The fork ends a welding robot's forearm and holds its wrist. Datum: bend axis J5 on the forearm line, seen from the front.

- Neck flange, 409 mm behind: 90 mm spigot, eight M5 on 128 mm, 5 mm dowel 64 mm below.
- Wrist: from 67 mm left to 69 mm right. On the left a 75 mm sleeve goes into it through the bearing's seat, and the sleeve's screw heads stand out to 71 mm.
- Right: bend reducer, 63 mm pilot, eight M4 on 71 mm; locates the wrist. A 4 mm gauge pin for J5's zero, 48 mm ahead and 10 mm above.
- Left: bearing, 78 mm outside, 10 mm wide.
- Two servo motors, 60 mm square, 100 mm long, crosswise, 54 mm above, 315 and 244 mm behind. Each sits on a 98 x 66 mm plate with three M4. Four 5 mm leads reach them from the neck, above the guide tube.
- Left: belt idler, 122 mm behind, 27 mm above; 62 mm foot, three M4 on 52 mm. All slide to tension belts outside the arms.
- 22 mm torch cable, on the line in a 55 mm guide tube up to 388 mm behind. From there its slack waves, from 40 mm below the line to 32 mm above.

J5 peaks at 43 N·m; wrist and load weigh 11.5 kg. Spatter and dust. 400 a year.

Motor room, cable way and two arms in one light piece call for a hollow casting, and 400 a year suits sand. I use A356 and mill the joints.

The arms are 11 mm thick, with inner faces 72 mm from the middle. A boss round the left bearing comes in to 70 mm, so the wrist has 3 mm of air on each side. Only the screw heads of its sleeve come closer: they turn inside the boss's 76 mm bore, with 0.5 mm round them. The motors lie in a closed room above the line. A 5 mm floor separates them from the cable, which runs in the open gap below.

The reducer locates the wrist, so the left bearing slides in its seat, with a lip inside and three M4 threads for a retainer outside. Both J5 seats are bored in one set-up to keep them in line.

Pockets in the outer faces let the motors' mounting plates and the idler's foot slide. Ten M4 threads a side take covers over the belts.

CAD program (CadQuery, mm):

```python
"""Fork. The origin lies on the forearm line, 1145 mm behind J5, and h is the distance forward from it, along -y.
Up is +z, and right, seen from the front, is +x."""

import math
import cadquery as cq

FOREARM_L = 1145  # from the origin to J5, along the forearm line
UP = cq.Plane.named("XY")  # (x, y), z
AHEAD = cq.Plane.named("XZ")  # (x, z), h
SIDE = cq.Plane(origin=(0, 0, 0), xDir=(0, -1, 0), normal=(-1, 0, 0))  # (h, z), -x
FORK_TIP = cq.Plane(origin=(0, -FOREARM_L, 0), xDir=(0, 1, 0), normal=(1, 0, 0))  # (y, z) from J5, x
CENTRE = ((0, 0),)
THREAD = {4: (0.7, 3.3), 5: (0.8, 4.2)}
DEEP = {"neck": 13, "plate": 8, "side cover": 7.6}
LEAD_IN = 0.5  # chamfer on seats and spigots
CORED = 2  # what a cored hole leaves for boring, a side
DOWEL_PRESS = 0.03  # a dowel's hole in the piece that keeps it
WRIST_ZERO_D = 4


def circle_of(pcd, count, start=0):
    """Points on a bolt circle."""
    angles = [math.radians(start + 360 * k / count) for k in range(count)]
    return [(pcd / 2 * math.cos(a), pcd / 2 * math.sin(a)) for a in angles]


def about(centre, points):
    return [(centre[0] + p[0], centre[1] + p[1], *p[2:]) for p in points]


def outline(points):
    """A sketch through corners (u, v), or (u, v, radius) where they are rounded."""
    corners = [p[:2] for p in points]
    shape = cq.Sketch().polygon([*corners, corners[0]])
    for u, v, radius in (p for p in points if len(p) > 2 and p[2]):
        shape = shape.vertices(cq.selectors.NearestToPointSelector((u, v, 0))).fillet(radius).reset()
    return shape


def box(u0, u1, v0, v1, radius=0):
    return [(u0, v0, radius), (u1, v0, radius), (u1, v1, radius), (u0, v1, radius)]


def slab(plane, shape, start, end):
    """Extrudes corners or a sketch between two heights."""
    sketch = outline(shape) if isinstance(shape, list) else shape
    return cq.Workplane(plane).workplane(offset=start).placeSketch(sketch).extrude(end - start)


def rod(plane, d, start, end, at=CENTRE):
    return cq.Workplane(plane).workplane(offset=start).pushPoints(list(at)).circle(d / 2).extrude(end - start)


def seat(plane, d, face, floor):
    """A machined bore from a face to its floor, with a lead-in."""
    way = math.copysign(LEAD_IN, floor - face)
    corners = [(0, face), (d / 2 + LEAD_IN, face), (d / 2, face + way), (d / 2, floor), (0, floor)]
    section = cq.Plane(origin=plane.origin, xDir=plane.xDir, normal=-plane.yDir)
    return cq.Workplane(section).polyline(corners).close().revolve(360, (0, 0, 0), (0, 1, 0))


def tapped(plane, m, face, depth, at):
    """Blind threads; depth is signed along the normal, and the tap drill goes two pitches further."""
    pitch, drill = THREAD[m]
    thread = rod(plane, m, face, face + depth, at)
    return thread.union(rod(plane, drill, face + depth, face + depth + math.copysign(2 * pitch, depth), at))


def lofted(plane, rows):
    """Lofts rows (height, corners)."""
    sections = [outline(corners).moved(cq.Location((0, 0, height))) for height, corners in rows]
    return cq.Workplane(plane).placeSketch(*sections).loft(ruled=True)


BELT_PITCH = 5
MOTOR_TEETH = 20
WRIST_TEETH = 24
BEND_BELT = (MOTOR_TEETH, WRIST_TEETH, 150)
TWIST_BELT = (MOTOR_TEETH, WRIST_TEETH, 72)


def pitch_r(teeth):
    return teeth * BELT_PITCH / (2 * math.pi)


def centres(belt):
    """The distance between the pulleys of a belt (driver's teeth, follower's teeth, its own teeth)."""
    r1, r2 = pitch_r(belt[0]), pitch_r(belt[1])
    straight = belt[2] * BELT_PITCH - math.pi * (r1 + r2)
    return (straight + math.sqrt(straight ** 2 - 8 * (r2 - r1) ** 2)) / 4


NECK_END = 736
NECK_SPIGOT = (90, 3)
NECK_BOLTS = circle_of(128, 8, 22.5)
NECK_DOWEL = [(0, -64)]
DOWEL_D = 5
DOWEL_IN = 6
FORK_IN = 72
FORK_FACE = 83
FORK_OUTLINE = [(1206, -78, 60), (1206, 58, 60), (760, 124, 68), (760, -2, 24), (797, -27, 26), (868, 14, 110)]
COVER_BOLTS = [(1200, -12), (1125, 63), (1014, 80), (910, 95), (824, 105), (766, 28), (793, -14), (903, 9), (1009, -18), (1108, -45)]
WRIST_MOTOR_Z = 54
MOTOR_SEAT = 76
BEND_MOTOR = (FOREARM_L - math.sqrt(centres(BEND_BELT) ** 2 - WRIST_MOTOR_Z ** 2), WRIST_MOTOR_Z)
TWIST_MOTOR = (FOREARM_L - math.sqrt((2 * centres(TWIST_BELT)) ** 2 - WRIST_MOTOR_Z ** 2), WRIST_MOTOR_Z)
IDLER = ((FOREARM_L + TWIST_MOTOR[0]) / 2, WRIST_MOTOR_Z / 2)
PLATE_BOLTS = [(-39, -24), (-39, 24), (41, -8)]
IDLER_BOLTS = [circle_of(52, 1, angle)[0] for angle in (-12, 90, 192)]
PLATE_POCKET, IDLER_POCKET = box(-51, 53, -34, 34, 8), 66
BELT_WAY_W, BELT_WAY_FLOOR = 46, FORK_FACE - 3  # the inner twist belt runs in it, from the motor's pocket to the idler's
IDLER_THROUGH = FORK_IN - 8  # the wall is thin under the idler's front screw, whose thread goes through
BEND_UNIT_D, BEND_UNIT_BOLTS = 63, circle_of(71, 8, 22.5)
SUPPORT_BEARING, RETAINER_BOLTS = (60, 78, 10), circle_of(87, 3)
SUPPORT_FLOOR, SUPPORT_LIP, SUPPORT_BOSS = FORK_FACE - SUPPORT_BEARING[2] - 0.3, 76, 70
BEND_ZERO = [(-48, 10)]
ROLL_BORE = 50
GUIDE_D = 55
GUIDE_TO = 759
GUIDE_PLAY = 0.2
GUIDE_WALL = (748, 763)
LEAD_CHANNEL = box(-16, 16, 32, 48, 7)
PLUG_WINDOWS = [(box(796, 843, 24, 68, 10), 1), (box(890, 944, 46, 84, 10), -1)]  # under the side covers, facing each motor's sockets
CROTCH = (FOREARM_L - 55, 112)  # where the gap between the arms starts to close, and over what length


def fork_shell():
    gap_end = [p[:2] for p in box(-FORK_IN, FORK_IN, -1300, 12 - CROTCH[0])]
    gap = (
        cq.Sketch()
        .push([(0, -CROTCH[0])])
        .ellipse(FORK_IN - 0.5, CROTCH[1])
        .reset()
        .polygon([*gap_end, gap_end[0]])
        .clean()
    )
    root = lofted(AHEAD, [(NECK_END, box(-73, 73, -73, 73, 72)), (NECK_END + 8, box(-74, 74, -74, 74, 72)),
                          (768, box(-81, 81, -76, 80, 70)), (812, box(-82, 82, -74, 100, 66))])
    root = root.cut(slab(SIDE, [(772, -90), (830, -90), (830, 15), (803, 15), (778, -30, 60)], -100, 100))
    return (
        slab(SIDE, FORK_OUTLINE, -FORK_FACE, FORK_FACE)
        .cut(slab(SIDE, box(802, 1300, -100, 16), -FORK_IN, FORK_IN))  # the torch cable runs under the motors
        .cut(slab(UP, gap, -100, 130))
        .union(root)
        .union(slab(UP, box(-20, 20, -770, -740, 3), -83, -70))  # lug
        .union(rod(FORK_TIP, 98, -SUPPORT_BOSS, -FORK_IN - 1))
    )


def fork_rooms():
    room = (
        slab(SIDE, [(776, 31, 6), (798, 21, 20), (962, 21, 8), (962, 87, 8), (790, 108, 30), (776, 60)], -64, 64)
        .faces("|X").edges().fillet(5)
        .union(slab(AHEAD, LEAD_CHANNEL, GUIDE_WALL[0] - 4, 790))
        .union(rod(AHEAD, NECK_SPIGOT[0] - 8, NECK_END - 40, GUIDE_WALL[0]))
        .union(rod(AHEAD, ROLL_BORE - 2 * CORED, NECK_END, GUIDE_WALL[1] + 3))
        .union(lofted(AHEAD, [(GUIDE_WALL[1], box(-26, 26, -26, 26, 25)), (774, box(-37, 37, -62, 21, 35)),
                              (803, box(-38, 38, -66, 15.5, 35))]))
        .union(slab(AHEAD, box(-37, 37, -60, 14, 30), 790, 830))
    )
    for motor, side in ((BEND_MOTOR, -1), (TWIST_MOTOR, 1)):
        room = room.union(slab(SIDE, about(motor, box(-33, 33, -31.5, 31.5, 4)), side * 50, side * 120))
    for window, side in PLUG_WINDOWS:
        room = room.union(slab(SIDE, window, side * 50, side * 120))
    return room


fork = (
    fork_shell()
    .cut(fork_rooms())
    .cut(seat(AHEAD, NECK_SPIGOT[0], NECK_END, NECK_END + 4))
    .cut(tapped(AHEAD, 5, NECK_END, DEEP["neck"], NECK_BOLTS))
    .cut(rod(AHEAD, DOWEL_D - DOWEL_PRESS, NECK_END, NECK_END + DOWEL_IN, NECK_DOWEL))
    .cut(seat(AHEAD, GUIDE_D + GUIDE_PLAY, GUIDE_WALL[0], GUIDE_TO + GUIDE_PLAY))
    .cut(rod(AHEAD, ROLL_BORE, GUIDE_TO, GUIDE_WALL[1] + 1))
)
for motor, side in ((BEND_MOTOR, -1), (TWIST_MOTOR, 1)):
    fork = (
        fork
        .cut(slab(SIDE, about(motor, PLATE_POCKET), side * MOTOR_SEAT, side * FORK_FACE))
        .cut(tapped(SIDE, 4, side * MOTOR_SEAT, -side * DEEP["plate"], about(motor, PLATE_BOLTS)))
        .cut(tapped(SIDE, 4, side * FORK_FACE, -side * DEEP["side cover"], COVER_BOLTS))
    )

belt_way = (
    cq.Workplane(SIDE)
    .workplane(offset=BELT_WAY_FLOOR)
    .pushPoints([((TWIST_MOTOR[0] + IDLER[0]) / 2, (TWIST_MOTOR[1] + IDLER[1]) / 2)])
    .slot2D(math.dist(TWIST_MOTOR, IDLER) + BELT_WAY_W, BELT_WAY_W,
            math.degrees(math.atan2(IDLER[1] - TWIST_MOTOR[1], IDLER[0] - TWIST_MOTOR[0])))
    .extrude(FORK_FACE - BELT_WAY_FLOOR)
)
fork = (
    fork
    .cut(rod(SIDE, IDLER_POCKET, MOTOR_SEAT, FORK_FACE, [IDLER]))
    .cut(belt_way)
    .cut(rod(SIDE, 4, MOTOR_SEAT, IDLER_THROUGH, about(IDLER, IDLER_BOLTS[:1])))  # M4
    .cut(tapped(SIDE, 4, MOTOR_SEAT, -DEEP["plate"], about(IDLER, IDLER_BOLTS[1:])))
    .cut(seat(FORK_TIP, BEND_UNIT_D, FORK_FACE, FORK_IN))
    .cut(rod(FORK_TIP, 4, FORK_IN, FORK_FACE, BEND_UNIT_BOLTS))  # M4
    .cut(rod(FORK_TIP, WRIST_ZERO_D, FORK_IN, FORK_FACE, BEND_ZERO))
    .cut(seat(FORK_TIP, SUPPORT_BEARING[1], -FORK_FACE, -SUPPORT_FLOOR))
    .cut(rod(FORK_TIP, SUPPORT_LIP, -SUPPORT_FLOOR, -SUPPORT_BOSS))
    .cut(rod(FORK_TIP, 4, -SUPPORT_BOSS, -FORK_FACE, RETAINER_BOLTS))  # M4
)

result = fork
```
